The lid of a wooden blanket chest is also its seat. Datum: the middle of its underside, x along the width, y positive to the back.

- It rests on the front and end walls; all four are 20 mm thick, 855 x 505 mm outside. The back wall is 2 mm lower, and the 2 mm hinge leaves under the lid lie on it.
- Hinge pins lie at y 257, 4.5 mm below the underside. Leaf screws: y 237, at x −310, 0 and 310 and 21 mm either side of each.
- Stay brackets: screws at x ±361.5, y 146 and 178.
- Check straps: one screw each at x ±362.5, y −28, pulling 230 N.
- Two stiffening battens: screws at x ±200, y 0 and ±180, reaching 14 mm in. The other screws reach 16 mm at most. All are 4 mm.
- Load: 1,110 N from a sitter.
- With battens and fittings (about 0.5 kg) it may weigh 5.8 kg, which the stays hold with some margin.
- It is lifted by hand from the front, with no handle, and may cover 900 x 600 mm.

Weight and bending pull against each other here. Edge-glued pine at 20 mm answers both: about 9.5 litres at 500 kg/m³ is 4.8 kg, or 5.3 kg with battens and fittings. Resting on the end walls alone, 815 mm apart, it sees 1,110 x 0.815 / 4 = 226 N m, about 6 MPa. Ordinary structural pine bears 24 MPa.

The grain runs along the width, the longer span. At 890 x 540 mm the lid stands 17.5 mm beyond the walls all round, and the front overhang is the handle. The upper edge is rounded to 12 mm for the backs of a sitter's legs, the lower one eased by 2 mm.

Every fitting is screwed from below into a 2.6 mm pilot, 16 mm deep, so 4 mm of wood remains and the seat shows no screws. The router drills and sizes the panel from below, then it is turned over for the moulded edge. Varnish covers both faces.

The model, in FreeCAD:

```python
"""Lid."""

import FreeCAD as App
import Part
from FreeCAD import Vector

PANEL = 20
WIDTH, DEPTH = 890, 540  # lid and base
BOX_W = 855
BOX_D = 505
NOSE_R, EASE_R = 12, 2  # moulded edge of lid and base; eased edges
BATTEN_X = 200
PILOT_D = 2.6
FACE_PILOT = 16
BATTEN_PITCH = 180
KNUCKLE_R = 4
HINGES, HINGE_PITCH, LEAF_HOLES, LEAF_HOLE_PITCH, LEAF_HOLE_OUT = 3, 310, 3, 21, 20
PIN_OFF = KNUCKLE_R + 0.5  # the leaves are swaged, so that the knuckles clear lid and wall
BALL_OUT = 9
BRACKET_W = 20
BRACKET_T = 3
BRACKET_PITCH = 32
BRACKET_AHEAD = 95
STAY_OFF_WALL = 24  # leaves a finger 13 mm or more between stay and wall or plate
LID_TIE_AHEAD = 285
TIE_OFF_WALL = 45
END_X = (BOX_W - PANEL) / 2
PIN_Y = BOX_D / 2 + PIN_OFF
INSIDE_X = END_X - PANEL / 2
STAY_X = INSIDE_X - STAY_OFF_WALL
BRACKET_X = STAY_X - BALL_OUT - BRACKET_T - BRACKET_W / 2
SIDES = (-1, 1)


def row(count, pitch, middle=0):
    return [middle + (i - (count - 1) / 2) * pitch for i in range(count)]


BATTEN_SCREWS = [(s * BATTEN_X, y) for s in SIDES for y in (-BATTEN_PITCH, 0, BATTEN_PITCH)]
HINGE_XS = row(HINGES, HINGE_PITCH)
HINGE_SCREW_XS = [x for middle in HINGE_XS for x in row(LEAF_HOLES, LEAF_HOLE_PITCH, middle)]
LID_LEAF_SCREWS = [(x, PIN_Y - LEAF_HOLE_OUT) for x in HINGE_SCREW_XS]
BRACKET_SCREWS = [(s * BRACKET_X, y) for s in SIDES for y in row(2, BRACKET_PITCH, PIN_Y - BRACKET_AHEAD)]
LID_STRAP_SCREWS = [(s * (INSIDE_X - TIE_OFF_WALL), PIN_Y - LID_TIE_AHEAD) for s in SIDES]
LID_PILOTS = BATTEN_SCREWS + LID_LEAF_SCREWS + BRACKET_SCREWS + LID_STRAP_SCREWS


def edges_at(shape, z):
    return [e for e in shape.Edges if abs(e.CenterOfMass.z - z) < 1e-4]


def moulded_panel():
    """The blank of lid and base, with its underside on z = 0."""
    panel = Part.makeBox(WIDTH, DEPTH, PANEL, Vector(-WIDTH / 2, -DEPTH / 2, 0))
    panel = panel.makeFillet(NOSE_R, edges_at(panel, PANEL))
    return panel.makeFillet(EASE_R, edges_at(panel, 0))


pilots = [Part.makeCylinder(PILOT_D / 2, FACE_PILOT, Vector(x, y, 0)) for x, y in LID_PILOTS]

result = moulded_panel().cut(pilots)
Part.show(result)
```
